Cover for a robot vacuum's dust bin, also its handle. X forward, Y left, Z up from the floor under the robot's centre.

- Bin rim: top at z 68.6, x -67.9 to 14, y ±80, wall 2.4. A 2 mm foam ring on it seals at 1.4.
- Lugs on both bin sides: x -38 to -12, out to y ±80.8 at their underside, z 56, and to ±81 at the rim.
- Dirt enters through a chimney at x -22 to -9, y ±31.5, open at z 55. Keep the space above it free.
- The filter's top is at z 67.9, x -48.5 to the rear wall, y -72 to -4. Keep it down.
- The robot's opening is y ±83.2; lid ribs hang to z 73.

The user lifts the full bin by this part: 3 N, 9 N when jerked. It opens without tools, and the dust should be visible. 50,000 a year.

Clear ABS shows the dust and still bends enough for snap hooks.

The plate is 2.4 mm thick, z 70 to 72.4, which sets the foam to 1.4 and passes 0.6 under the lid's ribs. A thin skirt inside the rim centres it, and a low rib ends 0.1 above the filter.

A raised handle has no headroom, so two wells, 10 mm deep, take thumb and fingers. They stand at y ±47, to either side of the chimney, which keeps 15 mm free above it.

On each side a hook reaches under the lug. Its ledge is square, so lifting can't open it. A fingernail does: 0.7 mm of bend frees the ledge, and 0.9 takes it past the lug's wider top. The leg is 1.4 mm thick and 14 long, so 0.9 mm strains it by 1.5 × 1.4 × 0.9 / 14² = 0.96%; ABS takes about 1.5% again and again. The hooks reach y ±82.6 and pass the opening. Windows in the plate above the barbs let the mould form them without slides.

The part in CadQuery (millimetres):

```python
"""Bin cover."""

from math import radians, tan
import cadquery as cq


def both_sides(*points):
    return [(x, side * y) for x, y in points for side in (1, -1)]


WALL = 3.0
DRAFT = 1.0
SHUT_OFF = 3
SEAL_GAP = 1.4
BASE_Z = 9.5
FLOOR_Z = BASE_Z + WALL
BIN_X = (-64, 14)
BIN_Y = 80
BIN_TOP = 70
BIN_WALL = 2.4
BIN_LEAN = 4
BIN_HOOK = 14
BIN_RIM = BIN_TOP - SEAL_GAP
FINGER_WELLS_Y = 47
BIN_CORNER = 1.5 * BIN_WALL
BIN_WINDOW = -0.7
MOUTH_Y = -38
FILTER_X = -48.5
FILTER_W = 68


def pads(w, h, points, z0, z1, draft=DRAFT, r=0):
    """Extrudes rectangles from z0, where they have their size, to z1; a positive draft narrows them on the way."""
    outline = cq.Workplane("XY", origin=(0, 0, z0)).pushPoints(points).rect(w - 2 * r, h - 2 * r)
    if r:
        outline = outline.offset2D(r)
    return outline.extrude(z1 - z0, taper=draft)


def bin_back(z):
    return BIN_X[0] - (z - FLOOR_Z) * tan(radians(BIN_LEAN))


BIN_LATCH_X = sum(BIN_X) / 2
BIN_PLAN = (bin_back(BIN_RIM), BIN_X[1], -BIN_Y, BIN_Y)

top, lug, plan = BIN_TOP + BIN_WALL, BIN_TOP - BIN_HOOK, BIN_PLAN
wells = both_sides((BIN_LATCH_X, FINGER_WELLS_Y))


def plan_pad(inset, z0, z1, draft, r):
    centre = ((plan[0] + plan[1]) / 2, (plan[2] + plan[3]) / 2)
    return pads(plan[1] - plan[0] - 2 * inset, plan[3] - plan[2] - 2 * inset, [centre], z0, z1, draft, r)


well_bodies = pads(36, 20, wells, BIN_TOP, BIN_TOP - 10, 2, r=5)
room = (
    plan_pad(BIN_WALL + 1.7, BIN_RIM - 2, BIN_TOP, DRAFT, r=1.2)
    .cut(well_bodies)
    .faces(">Z").edges().fillet(0.8)
)

cover = (
    plan_pad(0, BIN_TOP, top, 0, r=BIN_CORNER)
    .union(plan_pad(BIN_WALL + 0.1, BIN_TOP, BIN_RIM - 2, 4, r=2.6))
    .cut(room)
    .cut(pads(20, FILTER_W + 2, [(plan[0], MOUTH_Y)], BIN_RIM - 2, BIN_TOP - 2))
    .union(pads(1.4, FILTER_W - 8, [(FILTER_X - 6, MOUTH_Y)], BIN_TOP, BIN_TOP - 2))  # keeps the filter down
)

# Wells for thumb and fingers, to either side of the dirt's way in
cover = cover.union(well_bodies.faces("<Z").edges().fillet(3)).cut(
    pads(32.6, 16.6, wells, top, top - 10, 2, r=3.4).faces("<Z").edges().fillet(1.2)
)

# square hooks carry the full bin; a fingernail bends them off their lugs
hook_width = pads(10.6, 200, [(BIN_LATCH_X, 0)], top, lug - 3, SHUT_OFF)
hook = (
    cq.Workplane("YZ", origin=(BIN_LATCH_X - 6, 0, 0))
    .polyline([
        (BIN_Y + 1.15, top),
        (BIN_Y + 2.6, top),
        (BIN_Y + 2.2, lug - 3),
        (BIN_Y + 1.3, lug - 3),
        (BIN_Y + 0.1, lug - 0.9),
        (BIN_Y + 0.1, lug - 0.1),
        (BIN_Y + 0.9, lug - 0.1),
    ])
    .close()
    .extrude(12)
    .intersect(hook_width)
)
cover = (
    cover
    .union(pads(16, 3.6, both_sides((BIN_LATCH_X, BIN_Y + 0.8)), BIN_TOP, top, 0))
    .union(hook)
    .union(hook.mirror("XZ"))
    .cut(pads(10.8, 1.15 - BIN_WINDOW, both_sides((BIN_LATCH_X, BIN_Y + (1.15 + BIN_WINDOW) / 2)), BIN_TOP, top, 0))
)

result = cover
```
